- Job: lift one corner of a 41 g indoor toy quadcopter. This propeller lifts when it turns anticlockwise, seen from above.
- Drive: straight from a small motor's plain steel shaft, 0.8 mm in diameter, whose end stands 8 mm above the motor's top face (the datum).
- Thrust: 0.10 N in hover at about 34,000 rpm, 0.17 N at 44,000 rpm. The motor is rated at 0.7 mN m.
- Room: free from 4 to 10 mm above the datum, within 20.5 mm of the shaft's axis.
- It must stay on the shaft without glue and survive light knocks indoors.
- Needed: 200,000 a year.

I use nearly all the room: two blades, 37.8 mm across. For 0.10 N over that disc the air moves at √(0.10/(2 x 1.2 x 0.00112)) = 6.1 m/s. A pitch of 16 mm advances 9.1 m/s at 34,000 rpm, which leaves the blade an angle to lift with. Near the hub I cap the slope at 0.6.

Injection-moulded polypropylene bends in a knock instead of snapping. At 44,000 rpm the tip runs at 87 m/s. A blade of even section would see 900 x 87²/2 = 3.4 MPa at its root; with a chord that grows from about 2.8 mm at the hub to 7.2 mm, it stays below about 9 MPa.

The aerofoil is 0.8 mm thick with a 0.25 mm tail, so that the mould fills. The hub is 3.4 mm across and grips 4 mm of shaft. Its bore is 0.75 mm, held within 0.03 each way, so every propeller is 0.02 to 0.08 mm tight. A small chamfer leads the shaft in.

The model, in CadQuery:

```python
"""Propeller A. z = 0 is the hub's underside, 4 mm above the motor's top face."""

from math import hypot, pi

import cadquery as cq

HUB_D = 3.4
HUB_H = 5.0
HUB_BORE = 0.75
HUB_GRIP = 4.0
BLADE_ROWS = ((1.0, 2.0), (2.5, 3.6), (4.5, 5.0), (7.0, 6.0), (10.0, 6.9), (13.0, 7.2), (15.5, 7.0), (17.2, 6.6), (18.2, 5.8), (18.7, 4.6), (18.9, 3.0))  # radius, chord
BLADE_Z, CAMBER = 2.2, 0.04
BLADE_T, BLADE_TAIL_T = 0.8, 0.25
AEROFOIL = ((0.02, 0.55), (0.1, 0.9), (0.3, 1.0), (0.6, 0.95), (0.85, 0.7), (1.0, 0.0))  # share of the chord from the nose, share of the swell
PROP_PITCH, ROOT_SLOPE = 16.0, 0.6  # loads the motor to its rating at full throttle


def blade_rise(radius):
    return min(PROP_PITCH / (2 * pi * radius), ROOT_SLOPE)


def blade_height(radius, chord, across, hand):
    """Height of a blade's mean line; across runs from -1 to 1 over the chord."""
    return BLADE_Z + hand * blade_rise(radius) * across * chord / 2 + CAMBER * chord * (1 - across**2)


hand = 1

swell = BLADE_T - BLADE_TAIL_T


def blade_section(radius, chord):
    def point(back, thickness):
        across = hand * (1 - 2 * back)
        return across * chord / 2, blade_height(radius, chord, across, hand) + hypot(1, blade_rise(radius)) * thickness / 2

    upper, lower = ([point(back, side * (BLADE_TAIL_T + share * swell)) for back, share in AEROFOIL] for side in (1, -1))
    return (
        cq.Workplane("YZ", origin=(radius, 0, 0))
        .spline([*upper[::-1], point(0, 0), *lower])
        .close()
        .val()
    )


blade = cq.Workplane(obj=cq.Solid.makeLoft([blade_section(radius, chord) for radius, chord in BLADE_ROWS]))

part = (
    cq.Workplane("XY")
    .circle(HUB_D / 2)
    .extrude(HUB_H)
    .faces(">Z")
    .edges()
    .fillet(1.1)
    .faces("<Z")
    .workplane()
    .hole(HUB_BORE, HUB_GRIP)
    .faces("<Z")
    .edges(cq.selectors.RadiusNthSelector(0))
    .chamfer(0.25)
)
for angle in (0, 180):
    part = part.union(blade.rotate((0, 0, 0), (0, 0, 1), angle))

result = part
```
